- A catapult drives a 12.5 kg drone by this part, under the belly on the centre line. 200 are needed a year.
- Datum: the front mounting bolt; x aft, z up.
- It is held between two upright plates 3 mm apart, by M4 bolts at x = 0, 35 and 70, z = 0.
- It passes through a belly slot 91 mm long and 4.5 mm wide, centred at x = 35. It must come out downward for replacement.
- The belly's outside lies at z = −14.7 at x = −8, and at −11.4 at x = 78.
- The trolley's bar is round, 6 mm in diameter, and lies across the aircraft at z = −20, within 0.5 mm. It pushes forward with up to 736 N and leaves straight aft when the trolley stops.
- Nothing may hang below z = −34.
- The part meets grit and occasional ground contact.

The bar has to push forward yet leave freely aft, so the hook is a throat open to the rear. All its features lie in one plane: laser-cut 3 mm stainless sheet fits between the plates and resists grit and scraping.

The throat is 8 mm high for the 6 mm bar. A 6 mm deep finger below it reaches 16 mm aft and keeps the bar from dropping out. The front edge slopes back below the belly, and the corners are rounded to 2.5 mm.

The bar lies 20 mm below the bolts. An end bolt therefore carries 245 N along and 210 N up or down, 323 N together, or 27 MPa in its hole. The body is 86 mm long, so it drops through the slot once the bolts are out. Two 11 mm holes between the bolts save weight.

The part in FreeCAD (millimetres):

```python
"""Launch hook. The catapult's trolley, on which the skids lie, drives it. It is bolted between the two keels, and drops out through its slot in the belly.
Drawn in the aircraft's coordinates: x runs aft, y is up (the brief's z), and the front mounting bolt lies at x = 426, y = 294."""

import math
import FreeCAD as App
import Part
from FreeCAD import Vector

HALF_SPAN = 1600
SKIN = 1
BOND = 0.2  # glue line under the skins
STATION = 80
ROWS = [
    (190, 821, 350, 328, 71, 62),
    (201, 819, 347, 326, 70, 61),
    (214, 812, 343, 323, 68, 56),
    (230, 796, 338, 320, 64, 48),
    (250, 773, 332, 316, 60, 40),
    (274, 744, 325, 311, 52, 33),
    (302, 712, 318, 306, 44, 28),
    (331, 690, 311, 301, 37, 23),
    (361, 685, 305, 296, 31, 20),
    (392, 691, 300, 292, 26, 17),
    (424, 708, 295, 289, 23, 15),
    (456, 730, 291, 286, 21, 14),
]
TAPER = (32, 22, -3.8, -2.5, -1.6, -0.9)  # change from station to station further out
RAKE_Y, RAKE_BLEND = 1340, 40  # the leading edge sweeps back more from here on
RAKE = (69, 0, 6, 0, -1.5, -1.5)  # what that adds at the tip
REFLEX, REFLEX_FROM = 0.015, 0.6  # shares of the chord
UP, DOWN = 1, -1
PLY = 3
HOOK_BOLTS, HOOK_Z, HOOK_SLOT = (426, 461, 496), 294, (418, 504)


def row(y):
    """Nose x, tail x, nose z, tail z and the two heights at y: a cubic B-spline on ROWS, with the tip's rake."""
    k, t = divmod(abs(y) / STATION, 1)
    last = len(ROWS) - 1
    near = [ROWS[abs(i)] if abs(i) <= last else [v + d * (i - last) for v, d in zip(ROWS[last], TAPER)] for i in range(int(k) - 1, int(k) + 3)]
    weights = ((1 - t) ** 3, 3 * t ** 3 - 6 * t * t + 4, -3 * t ** 3 + 3 * t * t + 3 * t + 1, t ** 3)
    past = abs(y) - RAKE_Y
    ramp = past if past > RAKE_BLEND else max(past + RAKE_BLEND, 0) ** 2 / (4 * RAKE_BLEND)
    return [sum(w * r[c] for w, r in zip(weights, near)) / 6 + RAKE[c] * ramp / (HALF_SPAN - RAKE_Y) for c in range(6)]


def inside(x, y, side):
    """z of the upper or lower skin's inside. NACA four-digit thickness about the chord; the two skins part by a glue line."""
    nose, tail, nose_z, tail_z, above, below = row(y)
    u = max((x - nose) / (tail - nose), 0)
    full = 2.969 * math.sqrt(u) - 1.26 * u - 3.516 * u ** 2 + 2.843 * u ** 3 - 1.036 * u ** 4
    reflex = REFLEX * (tail - nose) * (max(u - REFLEX_FROM, 0) / (1 - REFLEX_FROM)) ** 2
    return nose_z + (tail_z - nose_z) * u + reflex + side * ((above if side == UP else below) * full + BOND / 4)


def slopes(x, y, side):
    return [(inside(x + dx, y + dy, side) - inside(x - dx, y - dy, side)) / 0.02 for dx, dy in ((0.01, 0), (0, 0.01))]


def surface(x, y, side, out=0.0):
    """z of the surface that lies so far outside the skin's inside (negative: inside it)."""
    return inside(x, y, side) + side * out * math.hypot(1, *slopes(x, y, side))


def plate(outline, thick=PLY):
    points = [Vector(x, y, -thick / 2) for x, y in outline]
    return Part.Face(Part.makePolygon(points + points[:1])).extrude(Vector(0, 0, thick))


def discs(holes, thick=PLY):
    """Round holes, each (x, y, diameter), as cylinders through the plate."""
    return [Part.makeCylinder(d / 2, thick + 2, Vector(x, y, -thick / 2 - 1)) for x, y, d in holes]


front, rear = HOOK_SLOT
belly, throat, finger = surface(front, 0, DOWN, SKIN), front + 24, front + 40
outline = [(front, HOOK_Z + 8), (front, belly), (front + 18, belly - 15), (finger, belly - 15), (finger, belly - 9), (throat, belly - 9), (throat, belly - 1),
           (rear, surface(rear, 0, DOWN, SKIN)), (rear, HOOK_Z + 8)]
hook = plate(outline)
hook = hook.makeFillet(2.5, [e for e in hook.Edges if e.BoundBox.ZLength > PLY / 2])

result = hook.cut(discs([(x, HOOK_Z, 4.2) for x in HOOK_BOLTS] + [((a + b) / 2, HOOK_Z - 2, 11) for a, b in zip(HOOK_BOLTS, HOOK_BOLTS[1:])]))
Part.show(result)
```
